Two taper roller bearings on a gear shaft need their play taken out and then held at that setting. This part does it by pressing on one outer ring.

1. The outer ring's face is the datum. It is 40 mm across outside and about 33 mm inside. The part must touch nothing that turns.
2. The steel holder round the bearing has an M42 × 1.5 internal thread. It runs from 1 mm behind the datum to the holder's mouth, 7 mm in front.
3. A gear wheel turns 10 mm in front of the datum.
4. The shaft in the middle is 16.5 mm thick.
5. Thrust is up to 3 kN. The setting is made by hand, in fine steps, from the wheel's side before the wheel goes on.
6. Grease and normal indoor temperatures; 60 a year.

Fine setting from one side suggests a threaded ring. I turn it from C45 steel with an M42 × 1.5 thread on its outside and blacken it.

It is 6 mm thick, so it sits 1 mm inside the holder's mouth and 4 mm from the wheel. That gives four turns of thread. With half the length counted as metal, the shear is 3,000 / (π × 40.4 × 3) = 8 MPa.

The 33 mm bore leaves a flat face that covers the outer ring and stays clear of the turning parts and the shaft.

A slot 4 mm wide and 2 mm deep is milled right across the face on the wheel's side. A flat slotted key bridges the shaft and turns the ring from there. Nothing on the ring locks it at fixed steps, so any setting can be kept; thread locker holds it.

The model, in CadQuery:

```python
"""Bearing nut. z = 0 is its face on the wheel's side; its face at z = 6 presses on the outer ring, which is the brief's datum."""

import cadquery as cq

NUT_T = 6
NUT_THREAD = 42
NUT_BORE = 33

nut = (
    cq.Workplane("XY")
    .circle(NUT_THREAD / 2)
    .circle(NUT_BORE / 2)
    .extrude(NUT_T)
    .faces("<Z or >Z")
    .edges()
    .chamfer(0.5)
)
nut = nut.cut(cq.Workplane("XY").rect(50, 4).extrude(2))  # for the slotted key

result = nut
```
